Two of these tubes carry gas between a regulator's body and its 1/4 inch face-seal joints. Distances are back from the sealing plane, in mm.
- Seal: a round bead on diameter 7.85, 0.4 proud, presses a metal gasket. Standard gas bore 4.6 and head 11.4.
- A loose nut pulls from behind, bearing 4.8 back. Its bores are 12.9 and, at the rear, 9.1; it must turn freely and be fitted before the tube joins the body.
- The body's stub meets the tube at 23.3. It has a 6.9 bore and a centring cuff 8.95 wide and 0.3 deep.
- 240 bar inside, 720 without bursting; vacuum at times.
- High-purity gas: wetted faces Ra 0.4 µm, no crevice at the body joint.
- 8,000 a year.

The joint to the body must leave no crevice, so it is a butt weld without wire, and the tube is 316L like any good high-purity weldment. It is turned from bar, weld end first, then honed and electropolished.

The weld end is bored to 6.9 to match the stub. That leaves a 1 mm wall which one pass can melt through; hoop stress there is 96 MPa at 240 bar and about 290 at 720. A 30° cone blends it into the 4.6 bore without a step to trap gas.

The neck is 8.9, so the nut's 9.1 rear bore slides over it from the weld end. A 12.65 collar, 2 mm thick, then stops the nut and runs inside its 12.9 bore. The bead is part of a 0.8 mm radius, cut from both sides, and is the only part of the tube that touches the gasket.

The part in CadQuery (millimetres):

```python
"""Gland, standing on its weld end at z = 0; the sealing plane is at the top, z = GLAND_L."""

from math import radians, tan
import cadquery as cq

BREAK = 0.2
TAN30 = tan(radians(30))
PORT_SPAN = 94
STUB_X = 24
CUFF = 0.3  # the stub's rim centres the gland and melts into the seam
SEAM_X = STUB_X - CUFF
WELD_BORE, WELD_LAND = 6.9, 1  # both weld ends are bored out to a wall of 1
BORE, BEAD_D, BEAD_H, BEAD_R = 4.6, 7.85, 0.4, 0.8
HEAD_D, HEAD_L, COLLAR_D, COLLAR_L, NECK_D = 11.4, 2.8, 12.65, 4.8, 8.9
GLAND_L = PORT_SPAN / 2 - SEAM_X
WELD_END_L = WELD_LAND + (WELD_BORE - BORE) / 2 / TAN30

face, step, back = GLAND_L - BEAD_H, GLAND_L - HEAD_L, GLAND_L - COLLAR_L

# half section as (radius, z), with the broken edges drawn in
section = [
    (WELD_BORE / 2, 0),
    (NECK_D / 2, 0),
    (NECK_D / 2, back),
    (COLLAR_D / 2 - BREAK, back),
    (COLLAR_D / 2, back + BREAK),
    (COLLAR_D / 2, step - BREAK),
    (COLLAR_D / 2 - BREAK, step),
    (HEAD_D / 2, step),
    (HEAD_D / 2, face - BREAK),
    (HEAD_D / 2 - BREAK, face),
    (BORE / 2, face),
    (BORE / 2, WELD_END_L),
    (WELD_BORE / 2, WELD_LAND),
]
gland = cq.Workplane("XZ").polyline(section).close().revolve(360, (0, 0, 0), (0, 1, 0))

bead = (
    cq.Workplane("XZ")
    .moveTo(BEAD_D / 2, GLAND_L - BEAD_R)
    .circle(BEAD_R)
    .revolve(360, (0, 0, 0), (0, 1, 0))
)

result = gland.union(bead)
```
